At the aircraft end of a drone's tether, the pull has to pass from the cable into a swinging joint, and the wires have to go on unloaded. Datum: the joint's pin axis, z along the tether; mm.

- Joint: an eye 4.4 thick and 9 in diameter turns on a 3 × 10 spring pin, which must stay fixed in this piece.
- Tether: 2 in diameter, an aramid core with three conductors in a jacket. The core takes all the pull. The conductors continue as a slack tail, still in the jacket, and leave sideways.
- A rubber boot with a 7.7 bore, 8 deep, and 11 outside protects the cable where it enters.
- Load: a snatch of 20 N.
- Outdoor use in dry weather; 150 a year.

Aramid is slippery and hard to clamp, so I fan it out and pot it in epoxy. The link has a 6 mm cup for this, filled over 14 mm, which narrows to a 2.6 mm hole where the tether enters. The hardened plug cannot pull through that step: 20 N on its 23 mm² gives 0.9 MPa, even if the bond fails.

Above the cup, a window 4 mm wide lets the jacketed tail out at the side.

The top is a fork 10 mm wide with a 5 mm gap, 8 mm deep below the pin, so the eye turns freely. The pin holes are 3.0 mm and grip the spring pin.

At the other end an 8 mm spigot stretches the boot's bore by 0.3 mm and holds it. The link is sintered in PA12, lying flat, so the pull runs along the layers.

CAD program (CadQuery, mm):

```python
"""Tether link. The tether runs right through. Its aramid is fanned out and potted in the cup; its tail leaves by the window, still in its jacket. z runs from the pin's axis toward the boot, which is down in use."""

import cadquery as cq

FORK_W, FORK_GAP, FORK_DEPTH, FORK_PIN = 10, 5, 8, 3  # width, gap, depth below the pin's axis, pin diameter
LINK_D = 10
LINK_L = 35
LINK_BORE = 2.6
CUP_D, CUP, CUP_WINDOW = 6, (19, 33), (4, 10)  # the window's width, and where it starts
SPIGOT_D = 8
SPIGOT_L = 8

half = FORK_W / 2

fork = (
    cq.Workplane("YZ")
    .moveTo(-half, 0)
    .threePointArc((0, -half), (half, 0))
    .lineTo(half, CUP[0])
    .lineTo(-half, CUP[0])
    .close()
    .extrude(half, both=True)
)
gap = cq.Workplane("XY", origin=(0, 0, -half)).box(
    FORK_GAP, FORK_W, half + FORK_DEPTH, centered=(True, True, False)
)
pin = cq.Workplane("YZ").circle(FORK_PIN / 2).extrude(half, both=True)
cup = cq.Workplane("XY", origin=(0, 0, CUP[0] - 2)).circle(CUP_D / 2).extrude(CUP[1] - CUP[0] + 2)
window = cq.Workplane("XY", origin=(0, -half, CUP_WINDOW[1])).box(
    CUP_WINDOW[0], half + CUP_WINDOW[0] / 2, CUP[0] - CUP_WINDOW[1], centered=(True, False, False)
)

link = (
    cq.Workplane("XY", origin=(0, 0, CUP[0]))
    .circle(LINK_D / 2)
    .extrude(LINK_L - CUP[0])
    .faces(">Z")
    .workplane()
    .circle(SPIGOT_D / 2)
    .extrude(SPIGOT_L)
    .faces(">Z")
    .edges()
    .chamfer(0.5)
    .union(fork)
    .cut(gap)
    .cut(pin)
    .cut(cup)
    .cut(window)
)

# the bore, with a lead-in chamfer at the spigot's end
result = (
    link.copyWorkplane(cq.Workplane("XY", origin=(0, 0, LINK_L + SPIGOT_L)))
    .cskHole(LINK_BORE, LINK_BORE + 2 * 0.4, 90, depth=LINK_L + SPIGOT_L - CUP[1])
)
```
